The saddle of a router is a welded plate, 25 mm thick, that hangs on four rail carriages. Between the plate's back and each carriage there is a gap of 14 mm. This part fills it and gives the carriage a true face.

- Carriage: steel body 70 mm long along the rail and 60 mm wide, with four M8 threads, 10 mm deep, on a 40 x 40 mm square about its centre.
- The screws come from the front, through the saddle plate.
- Each carriage passes up to 3 kN in any direction.
- On the two upper carriages a 10 mm stiffening rib is welded to the pad's upper edge, 40 mm above the carriage's centre.
- All four faces must lie in one plane, or the carriages bind.
- 160 a year; dusty surroundings, oil on the rails.

Four faces in one plane can't be had by fitting finished spacers to a plate that is still to be welded. These pads are therefore laser-cut from S235 with stock on their faces, welded to the saddle, and milled together in one setting down to 14 mm. The same setting drills them.

Each is 100 mm along the rail and 80 mm high. That leaves 15 mm beyond the carriage's steel body at the ends and 10 mm above and below, so the weld bead stays clear of the machined contact. The upper edge then lies at 40 mm, where the rib stands on it.

The four holes are 9 mm, plain clearance for M8. The threads are in the carriage, and the play lets each carriage settle on its rail before it is tightened. A load of 3 kN on 70 x 60 mm is under 1 MPa, so strength decides nothing here.

The part in CadQuery (millimetres):

```python
"""Saddle block pad."""

import cadquery as cq

CLEAR = {3: 3.4, 4: 4.5, 5: 5.5, 6: 6.6, 8: 9, 10: 11, 12: 13.5, 16: 17.5}
BLOCK_HOLES = 40
PAD_T = 14
X_PAD_L = 100
X_PAD_H = 80

result = (
    cq.Workplane("XZ")
    .rect(X_PAD_L, X_PAD_H)
    .rarray(BLOCK_HOLES, BLOCK_HOLES, 2, 2)
    .circle(CLEAR[8] / 2)
    .extrude(-PAD_T)
)
```
